- Holds and guides the sprung ball that clicks into the grooves of a sliding rod.
- All distances are from the rod's axis, square to it. The housing has a 7.5 mm hole, from a flat pad at 11 mm to the rod's guide, whose wall is at 6.15 mm. The pad is 10.5 mm across.
- The ball is 5 mm. Its centre moves between 8.5 mm, over the rod's lands, and 5.3 mm, in the end groove.
- In that end groove the ball stops the rod. A hand's pull then pushes it sideways, and this part must hold it.
- The spring is 4.7 mm across and pushes with up to 11 N. Its outer seat must be at 13.7 mm.
- It goes in last, from outside, and has to stay there for good.
- Car cabin. 100,000 a year.

One headed piece can be lid, spring seat and ball guide. Its shank is knurled to 7.6 mm and pressed into the 7.5 mm hole. A 10 mm head, 3.5 mm high with a rounded edge, seats on the pad.

The shank is 4.7 mm long and ends 6.3 mm from the rod's axis, just clear of the guide's wall. That length matters in the end groove: the ball's centre is then 1 mm outside the bore, but 1.5 mm of the ball is still inside. The bore's rim takes the sideways push and presses the ball toward the rod.

The 5.2 mm bore gives the ball 0.2 mm of play and takes the spring too. It leaves a 0.8 mm roof, which puts the spring's seat at 13.7 mm.

23MnB4 wire heads well cold and hardens to 38 HRC, so the ball doesn't batter the rim. A black finish, kept oiled, slows rust.

The part in CadQuery (millimetres):

```python
"""Detent cap. Its knurled shank is pressed into the housing, and guides the ball.

z = 0 is the head's underside, on the pad 11 mm from the rod's axis; z points away from the rod.
"""

import cadquery as cq

CAP_D = 10
CAP_H = 3.5
CAP_EDGE = 1.5
CAP_HOLE = 7.5
CAP_TIGHT = 0.1  # over the knurl
CAP_SHANK = 4.7
CAP_BORE = 5.2
CAP_ROOF = 0.8
EDGE = 0.2  # broken edges

shank = (
    cq.Workplane("XY")
    .circle((CAP_HOLE + CAP_TIGHT) / 2)
    .extrude(-CAP_SHANK)
    .faces("<Z")
    .edges()
    .chamfer(EDGE)
)

cap = (
    cq.Workplane("XY")
    .circle(CAP_D / 2)
    .extrude(CAP_H)
    .faces(">Z")
    .edges()
    .fillet(CAP_EDGE)
    .union(shank)
    .faces("<Z")
    .workplane(origin=(0, 0, 0))
    .hole(CAP_BORE, CAP_SHANK + CAP_H - CAP_ROOF)
)

result = cap
```
